Each arm tube of an outdoor robot has an opening through which a fitter plugs in cables, and this piece closes it. The opening is 60 × 37 mm with 6 mm corners, in a flat tube face 50 mm wide. Four M3 threads stand at ±35 mm along the tube and ±15 mm across, measured from the opening's middle; the tube walls are 2.5 and 3 mm thick. Between tube and cover lies a foam seal, 1 mm thick when free and 0.7 mm when closed. Rain and dust must stay out, and nothing should stand out of the cover to catch when the arm folds. The folded upper arm's tube lies with this face 3.5 mm above the turret's block, and cover and seal must fit between them. A hundred are needed a year.

A flat plate is enough, as the tube's face is flat and the foam takes up small errors. It is laser-cut from 6061-T6 and anodised.

At 80 × 46 mm it overlaps the opening by 10 mm at the ends and 4.5 mm along the sides, and stays 2 mm inside each edge of the tube's face. The corners have a 6 mm radius.

The thickness comes from the screws. A countersunk M3 head needs 1.66 mm of depth, so 2 mm is about the least that sinks it and still leaves a rim under it. An M3 × 6 screw then reaches 3.3 mm past the seal, through either tube wall. With the closed seal the cover stands 2.7 mm off the tube, which leaves 0.8 mm above the turret's block, so it can't be made much thicker.

The four screws sit beyond the ends of the opening, where the overlap is widest, and squeeze the foam to 0.7 mm. Their threads run right through the tube's wall, so with dry screws rain can creep in past the heads and along the threads, where the foam doesn't stop it. So each screw goes in with a drop of low-strength sealing threadlocker, which fills the thread and still lets a hex key undo it. Whenever the cover has been off, the fitter cleans the threads and puts on a fresh drop.

CAD program (build123d, mm):

```python
"""Hatch cover."""

from build123d import *

UP = (0, 0, 1)
SIDES = (1, -1)
HANGING = (Align.CENTER, Align.CENTER, Align.MAX)
CLEAR = {2: 2.4, 2.5: 2.9, 3: 3.4, 4: 4.5, 5: 5.5, 6: 6.6, 8: 9}
SINK_D = 2.24
HATCH_COVER = (80, 46, 2)
HATCH_SCREWS = [(s * 35, t * 15) for s in SIDES for t in SIDES]  # fitted with low-strength sealing threadlocker, as their threads run through the tube's wall


def spot(point, out, x=None):
    """A frame at a point of a face, with z out of that face."""
    return Location(Plane(origin=point, x_dir=x, z_dir=out))


def on(out, level, points=((0, 0),)):
    """Frames on the face that looks toward out and lies at level; points give the other two coordinates."""
    k = [abs(c) for c in out].index(1)
    return [spot((*p[:k], level, *p[k:]), out) for p in points]


def drilled(frames, d, depth):
    with Locations(*frames):
        Cylinder(d / 2, depth, align=HANGING, mode=Mode.SUBTRACT)


def sunk(frames, d, mouth):
    with Locations(*frames):
        Cone(d / 2, mouth / 2, (mouth - d) / 2, align=HANGING, mode=Mode.SUBTRACT)


def countersunk(frames, m, depth):
    drilled(frames, CLEAR[m], depth)
    sunk(frames, CLEAR[m], SINK_D * m)


with BuildPart() as cover:
    with BuildSketch():
        RectangleRounded(*HATCH_COVER[:2], 6)
    extrude(amount=HATCH_COVER[2])
    countersunk(on(UP, HATCH_COVER[2], HATCH_SCREWS), 3, HATCH_COVER[2])

result = cover.part
```
